Please stop the battery pack from rattling in a cleaning robot. The pack weighs 200 g and lies on a screwed-on door. Between its top and the roof of its bay there is a gap of 1.5 mm, which will vary by a few tenths.

Measure along the roof from the bay's front wall. The roof is 68 mm long and 76 wide, with inside corners rounded by 1 mm. From 58 mm rearward it opens into a pocket for the pack's plug, which must stay free. The pack's top is flat over the middle 56 mm of its width and rounds off beyond that. The piece is fixed to the roof before the pack goes in from below, and has to stay there when the pack is changed. One per robot, 100,000 a year.

A soft pad must fill a gap that varies, without forcing the door. I take foam 2 mm thick. In the 1.5 mm gap it is squeezed by a quarter, so it still touches when the gap grows by a few tenths.

It is die-cut from sheet with an adhesive back and stuck to the roof, so it stays behind when the pack is taken out. The outline is a plain rectangle, 50 mm along the bay and 54 across. The 54 keeps it on the flat part of the pack, where the squeeze is even. Placed 5 mm from the front wall, it ends 3 mm short of the plug's pocket and stays clear of the rounded corners. Its own corners have a radius of 3 mm, so they are less likely to lift and peel.

The model, in CadQuery:

```python
"""Battery foam. The origin is the middle of its underside, 30 mm behind the bay's front wall; x runs rearward and z up to the roof."""

import cadquery as cq

result = (
    cq.Workplane("XY")
    .rect(50, 54)
    .extrude(2)
    .edges("|Z")
    .fillet(3)
)
```
